In the wrist drive of a small robot arm, a belt pulley has to turn the wave generator of a 100:1 reducer, and we need 600 of the shafts between them a year. Measured from the inner face of the tail bearing, the shaft meets a 683 bearing (3 mm bore) at 0 to 3 mm, the wave generator (4 mm bore) at 4.3 to 12.5 with an M3 set screw at 10.5, a lip seal for 5 mm at 13.1 to 15.1, a 684 bearing (4 mm bore) at 16 to 20, a loose spacer, and the pulley (4 mm bore) at 22 to 30.6 with its set screw at 26.3. It carries 0.16 N m at peak and turns at 1700 rpm, in grease inside the seal and dry outside; the 684 alone should locate it lengthwise.

Everything here runs on one axis at 1700 rpm, so I turn the shaft from C45 and grind all its seats in one setting. The 5 mm land for the seal does two more jobs: its inner end stops the wave generator at 12.5 mm, and its outer end seats the 684 at 16 mm.

The tail is 2.99 mm across and 3.8 mm long in a bearing 3 mm wide. It slides 0.8 mm there, so the two bearings can't fight over the shaft's position.

Two flats, 4 mm long and 0.5 mm deep, take the set screws. Both are on the same side, so they are milled in one clamping. Counting only a 3.5 mm round core at the flats, 0.16 N m gives 16 × 160 / (π × 3.5³) = 19 MPa, which is little for this steel. The shaft ends flush with the pulley, 30.6 mm from the tail.

The model, in CadQuery:

```python
"""Pitch shaft, along z from its tail to its pulley end. The brief's zero, the inner face of the tail bearing, is at z = 23.5 here."""

import cadquery as cq

EDGE = 0.3
SLIP = 0.01
PITCH_SEAL_D = 5
SMALL_SHAFT = 4
SMALL_HUB_TOP = 8.5
SHAFT_FLAT = 0.5
PULLEY_W = 8.6
FLAT_L = 4
PITCH_SPLINE_Y = 27.5
PITCH_INPUT_Y = 39.5
PITCH_PULLEY_Y = 45.5
PITCH_HUB_Y = PITCH_SPLINE_Y + SMALL_HUB_TOP
PITCH_FLATS = (PITCH_HUB_Y - 2.2, PITCH_PULLEY_Y + PULLEY_W / 2)

start = PITCH_SPLINE_Y - 4
shoulder = PITCH_SPLINE_Y - 0.2
end = PITCH_PULLEY_Y + PULLEY_W
tail_r = (3 - SLIP) / 2
shaft_r = SMALL_SHAFT / 2
seal_r = PITCH_SEAL_D / 2

# a lead-in chamfer on every outer corner, smaller on the low steps
shaft_edge = min(EDGE, 0.3 * (shaft_r - tail_r))
seal_edge = min(EDGE, 0.3 * (seal_r - shaft_r))

shaft = (
    cq.Workplane("XZ")
    .polyline([
        (0, start),
        (tail_r - EDGE, start),
        (tail_r, start + EDGE),
        (tail_r, shoulder),
        (shaft_r - shaft_edge, shoulder),
        (shaft_r, shoulder + shaft_edge),
        (shaft_r, PITCH_HUB_Y),
        (seal_r - seal_edge, PITCH_HUB_Y),
        (seal_r, PITCH_HUB_Y + seal_edge),
        (seal_r, PITCH_INPUT_Y - seal_edge),
        (seal_r - seal_edge, PITCH_INPUT_Y),
        (shaft_r, PITCH_INPUT_Y),
        (shaft_r, end - EDGE),
        (shaft_r - EDGE, end),
        (0, end),
    ])
    .close()
    .revolve(360, (0, 0), (0, 1))
)

for z in PITCH_FLATS:
    flat = cq.Workplane("XY").box(2 * SMALL_SHAFT, SMALL_SHAFT, FLAT_L, centered=(True, False, True))
    shaft = shaft.cut(flat.translate((0, shaft_r - SHAFT_FLAT, z)))

result = shaft
```
